Rainwater that enters through slots in a cargo box's roof collects in two aluminium gutters, and each needs a pipe to lead it out through the floor. The gutter's underside is at height 654 mm, with a 10 mm outlet 112 mm from the box's centreline. The floor's underside is at 413 mm, and its hole, 191 mm from the centreline at the same length, holds a rubber grommet of 12 mm bore. Below the floor the rover's riser reaches out to 180 mm, and water must fall outside it. Parcels share the box, so the pipe should keep near the side wall, whose inner face is at 236 mm. It carries only water, with road grit. One hundred are needed each year.

The outlet and the floor hole are 79 mm apart sideways, so the pipe has to jog. Two 45° bends do it while the pipe still falls all the way, leaving no level stretch where grit could settle.

I use 12 × 1 mm tube in 5052, which bends cold and can be welded to an aluminium gutter. Its 10 mm bore matches the outlet, so there is no step to catch dirt. The bends have a 36 mm centre radius, three times the diameter, gentle enough for a thin wall.

The jog begins 27 mm below the gutter, so the pipe soon reaches the side and leaves the parcels their room. The lower leg runs straight down through the grommet and ends 5 mm below the floor, where drops fall free instead of creeping along the sheet. Its inner side is at 185 mm, 5 mm outside the riser.

The part in build123d (millimetres):

```python
"""Drain pipe. The origin is the middle of the outlet, on the gutter's underside; Y points to the near side wall, Z up."""

from build123d import *

BOX_Z = 413
GUTTER_Y = 112
GUTTER_Z = 654
DRAIN_Y = 191
DRAIN_D = 12
DRAIN_WALL = 1
DRAIN_DROP = 42
DRAIN_BEND = 36
DRAIN_END = BOX_Z - 5
CUT = Mode.SUBTRACT

jog = DRAIN_Y - GUTTER_Y
with BuildPart() as pipe:
    with BuildLine(Plane.YZ) as path:
        FilletPolyline((0, 0), (0, -DRAIN_DROP), (jog, -DRAIN_DROP - jog), (jog, DRAIN_END - GUTTER_Z), radius=DRAIN_BEND)
    with BuildSketch():
        Circle(DRAIN_D / 2)
        Circle(DRAIN_D / 2 - DRAIN_WALL, mode=CUT)
    sweep(path=path.line)

result = pipe.part
```
